- Body of a plug-in battery for a small quadcopter, changed by hand without tools; 100,000 a year.
- Datum: craft centre, y to nose, z up from the ground, mm.
- Contents: pouch cell 16 x 52 x 9.5, which swells and warms; a 0.8 thick protection board at y -31.9 to -25.4, underside z 7.4. The finished battery weighs 18 g.
- Cap: 1.05 thick, underside z 13.05, with four locating tabs 6 wide and 0.8 deep, at the middle of both ends and on both sides at y 12. It is ultrasonically welded on, and two ribs under it hold the protection board down.
- Bay, entered from below: x ±9.32, y -33.12 to 29.82, and x ±11.4 at y -19 ±8.3. A ledge there has its top at z 2.45.
- Finger openings at y -19: 10.7 wide, up to z 7. The craft's skin beside them is at x ±13.
- Stop above: z 14.4. The connector at y -28.6 resists pulling.

The latches must flex at every change, and the case is thin and light, so it is moulded in ABS with 0.95 mm walls. At 18.4 x 62.7 mm it slides in the bay with 0.12 mm a side. The cell has 1.1 mm above it to swell, and eight slots in the floor let heat out. They are 1 mm wide, since a key could pierce the pouch through 3.2 mm. The cell lies on all eight, which leaves gas no open way out there, so three more of 8 x 1 mm lie between the board's ribs at y -30, -28 and -26, where the floor is free.

Each latch is a 16 mm wide leaf that hangs from the case's upper edge. Its barbs reach 0.5 mm over the ledge. Bent that far over 9.6 mm, the leaf strains 1.5 x 0.95 x 0.5 / 9.6² = 0.8 %, safe for repeated use. But fingers don't stop there: squeezed until its foot met the bare wall, 1.27 mm in, the leaf would strain 1.5 x 0.95 x 1.27 / 10.6² = 1.6 %, over the 1.2 % or so that ABS bears at every change. So two upright ribs behind each leaf, 0.5 mm proud over the wall's full height, stop the foot at 0.77 mm and 1.5 x 0.95 x 0.77 / 10.6² = 1.0 %. The barbs are then about 0.66 mm in, which frees them even with the bay's 0.12 mm of play. With the cap on, over at most 0.07 mm of melt from its weld, the case can rise 0.23 mm past its seat, so the barbs always snap out.

The latches lie 9.6 mm from the connector, so the pull acts near its resistance. Hollow pads stand 2.3 to 3.3 mm out of the craft, with steps for the fingertips that also draw the battery out. Two ribs carry the protection board, and notches in the rim take the cap's tabs. A rim as flat as the cap would make a poor ultrasonic weld, so a pointed ridge 0.3 mm high stands on it between the notches, to melt first.

CAD program (build123d, mm):

```python
"""Battery case."""

import functools
import math
from build123d import *

WALL = 0.95
DRAFT = 1.0
RIB_DRAFT = 0.6
BELLY_Z = 1.5
DECK_Z = 14.4
SPIGOT = 0.8
CAP_T = 1.05
OVERTRAVEL = 0.3  # the module goes in this much further than it hangs, less the melt under its cap, so that its barbs always snap out
CASE_Y0 = -33
CASE_Y1 = 29.7
CASE_HALF = 9.2
CASE_TOP = DECK_Z - OVERTRAVEL - CAP_T
MOUTH_LEAD = 0.45
TAB_W = 6
TAB_Y = 12
CELL_Y = 2.2
VENT_COUNT, VENT_PITCH, VENT_W = 8, 6.4, 1
GAS_Y = (-30, -28, -26)  # slots that the cell doesn't cover
RIDGE_W, RIDGE_H = 0.4, 0.3
LATCH_Y, LATCH_W, LATCH_X, LATCH_T, LATCH_LEAN, BARB, BARB_W = -19, 16, CASE_HALF + 1, 0.95, 0.15, 0.6, 2.5
PAD_W, PAD_Z, PAD_OUT, PAD_STEPS = 10, 6.5, 4, [(4.6, 0.4), (2.8, 1.0)]  # steps: height, and how far each stands out
LATCH_FACE = LATCH_X + LATCH_T + LATCH_LEAN
LATCH_STOP = 0.5  # how far the ribs behind a leaf stand out of the wall
POWER_Y = -28.6
GUARD_Z = 7.4
GUARD_RIB_X = 4.7


def tan(angle):
    return math.tan(math.radians(angle))


def outline(corners, inset=0.0, z=0.0):
    """A face inside anticlockwise corners (x, y, radius), drawn in by inset."""
    points, arcs = [Vector(x, y, z) for x, y, _ in corners], []
    for k, point in enumerate(points):
        come, go = (point - points[k - 1]).normalized(), (points[(k + 1) % len(points)] - point).normalized()
        turn = math.atan2(come.cross(go).Z, come.dot(go))
        side, inward = math.copysign(1, turn), Vector(0, 0, 1).cross(come + go).normalized()
        point = point + inward * (inset / math.cos(turn / 2))
        radius = max(corners[k][2] - side * inset, min(corners[k][2], 0.3))
        reach = radius * math.tan(abs(turn) / 2)
        arcs.append((point - come * reach, point + inward * (side * radius * (1 / math.cos(turn / 2) - 1)), point + go * reach))
    edges = []
    for arc, following in zip(arcs, arcs[1:] + arcs[:1]):
        edges += [Edge.make_three_point_arc(*arc)] if (arc[0] - arc[2]).length > 1e-6 else []
        edges.append(Edge.make_line(arc[2], following[0]))
    return Face(Wire(edges))


def lofted(faces, ruled=False):
    return Solid.make_loft([face.outer_wire() for face in faces], ruled)


def prism(corners, z0, z1, draft=0.0, inset=0.0):
    """The outline at z0, narrowing by its draft toward z1."""
    if not draft:
        return Solid.extrude(outline(corners, inset, z0), (0, 0, z1 - z0))
    return lofted([outline(corners, inset, z0), outline(corners, inset + abs(z1 - z0) * tan(draft), z1)], True)


def block(xs, ys, z0, z1, draft=0.0, radius=0):
    (x0, x1), (y0, y1) = sorted(xs), sorted(ys)
    return prism([(x0, y0, radius), (x1, y0, radius), (x1, y1, radius), (x0, y1, radius)], z0, z1, draft)


def about(middle, width):
    return middle - width / 2, middle + width / 2


def along_y(corners, ys):
    """An outline of corners (x, z, radius) that runs along the body."""
    return Solid.extrude(Plane.XZ.offset(-ys[0]) * outline(corners), (0, ys[1] - ys[0], 0))


def case_body(depth=0.0):
    return block(about(0, 2 * (CASE_HALF - depth)), (CASE_Y0 + depth, CASE_Y1 - depth), CASE_TOP + depth / 10, BELLY_Z + depth, RIB_DRAFT, 1.4 - depth)


def pad_pocket():
    return block((LATCH_FACE, LATCH_FACE + PAD_OUT - WALL), about(LATCH_Y, PAD_W - 2 * WALL), BELLY_Z, PAD_Z - WALL, DRAFT)


def cap_tabs(play):
    """Four tabs that lie in notches of the case's wall and locate the cap for welding; nothing hangs over the cell."""
    wide, low = TAB_W + 2 * play, CASE_TOP - SPIGOT - play
    ends = [block(about(0, wide), about(y, WALL + 8 * play), CASE_TOP, low, 3) for y in (CASE_Y0 + WALL / 2, CASE_Y1 - WALL / 2)]
    return ends + [block(about(s * (CASE_HALF - WALL / 2), WALL + 8 * play), about(TAB_Y, wide), CASE_TOP, low, 3) for s in (1, -1)]


def weld_ridges():
    """Pointed ridges on the rim between the notches, which melt first when the cap is welded on."""
    side, gap, corner = CASE_HALF - WALL / 2, TAB_W / 2 + 0.5, 1.4
    runs = [(about(s * side, RIDGE_W), ys) for s in (1, -1) for ys in ((CASE_Y0 + corner, TAB_Y - gap), (TAB_Y + gap, CASE_Y1 - corner))]
    runs += [((s * gap, s * (CASE_HALF - corner)), about(y, RIDGE_W)) for s in (1, -1) for y in (CASE_Y0 + WALL / 2, CASE_Y1 - WALL / 2)]
    return [block(xs, ys, CASE_TOP, CASE_TOP + RIDGE_H, 30) for xs, ys in runs]


@functools.cache
def make_battery_case():
    ledge, root, shoulder = BELLY_Z + WALL + 0.02, CASE_TOP - WALL, LATCH_X + LATCH_T
    with BuildPart() as latch:
        leaf = [(LATCH_X + LATCH_LEAN, BELLY_Z, 0), (LATCH_FACE, BELLY_Z, 0), (shoulder, CASE_TOP - MOUTH_LEAD, 0), (shoulder - MOUTH_LEAD, CASE_TOP, 0),
                (CASE_HALF - WALL / 2, CASE_TOP, 0), (CASE_HALF - WALL / 2, root, 0), (LATCH_X, root, 0.4)]
        add(along_y(leaf, about(LATCH_Y, LATCH_W)))
        barb = [(LATCH_FACE - 0.4, ledge, 0), (LATCH_FACE + BARB, ledge, 0), (LATCH_FACE + BARB, ledge + 0.4, 0), (LATCH_FACE - 0.4, ledge + 2.8, 0)]
        add([along_y(barb, about(LATCH_Y + s * (LATCH_W - BARB_W) / 2, BARB_W)) for s in (1, -1)])
        # A hollow pad stands out of the belly, with two steps across the pull for a fingertip
        add([block((LATCH_FACE - 0.4, LATCH_FACE + PAD_OUT + out), about(LATCH_Y, PAD_W), BELLY_Z, z, DRAFT) for z, out in [(PAD_Z, 0), *PAD_STEPS]])
        add(pad_pocket(), mode=Mode.SUBTRACT)
    with BuildPart() as case:
        add(case_body())
        add(case_body(WALL), mode=Mode.SUBTRACT)
        add([latch.part, latch.part.mirror(Plane.YZ)])
        # Two ribs behind each leaf stop its foot when it is squeezed hard
        add([block((s * (CASE_HALF - WALL / 2), s * (CASE_HALF + LATCH_STOP)), about(LATCH_Y + k * (LATCH_W - BARB_W) / 2, WALL), CASE_TOP - WALL / 2, BELLY_Z, RIB_DRAFT) for s in (1, -1) for k in (1, -1)])
        add(cap_tabs(0.05), mode=Mode.SUBTRACT)
        add(weld_ridges())
        # Two ribs carry the protection board
        add([block(about(s * GUARD_RIB_X, WALL), (CASE_Y0 + WALL / 2, POWER_Y + 3), GUARD_Z, BELLY_Z + WALL / 2, -RIB_DRAFT) for s in (1, -1)])
        with BuildSketch(Plane.XY.offset(BELLY_Z)):
            with Locations((0, CELL_Y - 0.5)), GridLocations(0, VENT_PITCH, 1, VENT_COUNT):
                SlotOverall(12, VENT_W)
            with Locations([(0, y) for y in GAS_Y]):
                SlotOverall(8, VENT_W)
        extrude(amount=WALL, mode=Mode.SUBTRACT)
    return case.part


result = make_battery_case()
```
